The driver of a mining machine sits behind a clear screen, but his feet reach out ahead of it. Design the cover over them.

Measure heights from the cab floor, and distances forward from the screen's rear face. The floor ends 380 mm ahead. A steel wing of the turret sweeps overhead: its underside falls in a straight line from 455 mm high at 120 mm ahead to 315 mm high at 370 mm ahead. Boots need 350 mm of length, with 150 mm of height at the toes.

The screen is 10 mm thick and its lower edge is 440 mm up. Four M10 bolts come through it from the front, 470 mm up and 140 mm apart, centred between the sides, with a 5 mm strip under their heads. Separate plates close the two sides, 490 mm apart; they and the cover are welded to the floor and to each other. Someone will stand on it: allow 1 kN. Stones hit it too. Six needed yearly.

I follow the wing. A cover that slopes as its sweep does gives the boots the most room for a given gap, so the section has three flats: a front 205 mm high standing 370 mm ahead, a slope of about 30 degrees, and an upright flange behind the screen. The gap to the wing stays near 95 mm, square to the slope, and the toes keep more than their 150.

It is one S355 plate, cut flat and folded twice on the brake, 490 mm wide. Welding three strips would put two seams where boots and stones land. The inside radius is 20 mm, twice the thickness.

At 10 mm thick, 1 kN in mid-span gives 122 Nm, under 20 MPa on a 400 mm strip. The same thickness gives the M10 screen bolts a full diameter of thread, so no nuts are needed behind. The flange rises to 495 mm, 25 mm above the bolts, and its flat starts below the screen's edge, so the screen lies flush.

The part in FreeCAD (millimetres):

```python
"""Dash. X runs left from the machine's middle, Y aft and Z up; the screen's rear face is Y = -490, and the cab floor is Z = 815."""

import FreeCAD as App
import Part
from FreeCAD import Vector
from math import atan2, cos, pi, sin, tan

DECK_Z = 790
CAB_FLOOR_T = 25
CAB_Z = DECK_Z + CAB_FLOOR_T
SCREEN_Y = -490
SCREEN_FOOT = 1285
SCREEN_BOLT_PITCH = 140
DASH_XS, DASH_T, DASH_R = (335, 825), 10, 20
DASH_LINE = [(SCREEN_Y, SCREEN_FOOT + 25), (SCREEN_Y, 1230), (-860, 1020), (-860, CAB_Z)]


def outline(corners, x):
    """A polygon; a corner's third number is its radius."""
    points = [Vector(x, c[0], c[1]) for c in corners]
    edges, ends = [], []
    for i, (p, c) in enumerate(zip(points, corners)):
        if len(c) == 2:
            ends.append((p, p))
            continue
        r = c[2]
        back = (points[i - 1] - p).normalize()
        ahead = (points[(i + 1) % len(points)] - p).normalize()
        half = back.getAngle(ahead) / 2
        start, end = p + back * (r / tan(half)), p + ahead * (r / tan(half))
        middle = p + (back + ahead).normalize() * (r / sin(half) - r)
        edges.append(Part.Arc(start, middle, end).toShape())
        ends.append((start, end))
    for a, b in zip(ends, ends[1:] + ends[:1]):
        edges.append(Part.LineSegment(a[1], b[0]).toShape())
    return Part.Face(Part.Wire(Part.sortEdges(edges)[0]))


def folded(points, t, r, x):
    """The section of a folded plate that lies to the left of a line of points; r is the inside radius."""
    ways = [atan2(b[1] - a[1], b[0] - a[0]) for a, b in zip(points, points[1:])]
    near, far = [], []
    for (y, z), before, after in zip(points, ways[:1] + ways, ways + ways[-1:]):
        turn = (after - before + pi) % (2 * pi) - pi
        reach, normal = t / cos(turn / 2), before + turn / 2 + pi / 2
        radii = [(), ()] if turn == 0 else [(r + t,), (r,)] if turn > 0 else [(r,), (r + t,)]
        near.append((y, z, *radii[0]))
        far.append((y + reach * cos(normal), z + reach * sin(normal), *radii[1]))
    return outline(near + far[::-1], x)


SCREEN_BOLT_XS = [sum(DASH_XS) / 2 + (k - 1.5) * SCREEN_BOLT_PITCH for k in range(4)]


def make_dash():
    section = folded(DASH_LINE, DASH_T, DASH_R, DASH_XS[0])
    plate = section.extrude(Vector(DASH_XS[1] - DASH_XS[0], 0, 0))
    holes = [
        Part.makeCylinder(10 / 2, 2 * DASH_T, Vector(x, SCREEN_Y, SCREEN_FOOT), Vector(0, 1, 0))
        for x in SCREEN_BOLT_XS
    ]
    return plate.cut(holes)


result = make_dash()
Part.show(result)
```
